A servo motor's rotor carries two rows of eight magnets, and each row needs a core that holds it and closes its magnetic circuit. The core is pressed on a plain ground shaft seat of 24.04 mm diameter and takes up 23 mm of its length. The magnets are glued on. Their seats are curved to 22 mm radius about the shaft axis, 15.5 mm wide and 22.6 mm long, at 45° pitch.

The second row must stand 7.5° round from the first, within 1.5°, to cancel cogging. The shaft has no key, so the cores themselves must give the assembler a way to set that angle. Each core passes on half of an 8 Nm peak, at up to 6,000 rpm. Two go in a motor, 40,000 a year.

The magnets settle the outside: a round core of 22 mm radius. Neighbouring magnets leave a gap of about 1.4 mm, and I fill it with ribs 1.2 mm wide that stand 0.6 mm proud. They place each magnet while the glue sets.

For the 7.5° I want one stamping, not two. Two 3 mm index holes lie opposite each other on a 16.5 mm radius, turned 3.75° from the magnets' centre line. The second core is turned over, which puts its holes 3.75° to the other side. Pins through both cores then set the full 7.5°. The holes leave 3 mm to the bore and 4 mm to the outside.

At 40,000 a year the core is stamped from 0.5 mm M400-50A, 46 sheets interlocked in the die. The field hardly changes in the rotor, so thinner sheet isn't needed. The 24 mm bore is honed afterwards, because stacked edges are too uneven for a 0.04 mm press fit.

The part in FreeCAD (millimetres):

```python
"""Rotor core. The second core is turned over; pins through the index holes of both then give the rows their offset."""

import FreeCAD as App
import Part
from FreeCAD import Vector

CORE_L = 46
POLES = 8
ROWS = 2
ROW_OFFSET = 7.5
ROTOR_R = 22
ROTOR_BORE = 24
INDEX_R = 16.5
INDEX_D = 3
ROW_L = CORE_L / ROWS

ORIGIN = Vector(0, 0, 0)
AXIS = Vector(0, 0, 1)

core = Part.makeCylinder(ROTOR_R, ROW_L)
rib = Part.makeBox(1.2, 1.2, ROW_L, Vector(ROTOR_R - 0.6, -0.6, 0))  # ribs that place the magnets
ribs = [rib.rotated(ORIGIN, AXIS, i * 360 / POLES) for i in range(POLES)]
core = core.multiFuse(ribs).removeSplitter()
core = core.rotated(ORIGIN, AXIS, 180 / POLES)

core = core.cut(Part.makeCylinder(ROTOR_BORE / 2, ROW_L))
index_hole = Part.makeCylinder(INDEX_D / 2, ROW_L, Vector(INDEX_R, 0, 0))
for i in range(2):
    core = core.cut(index_hole.rotated(ORIGIN, AXIS, ROW_OFFSET / 2 + i * 180))

result = core
Part.show(result)
```
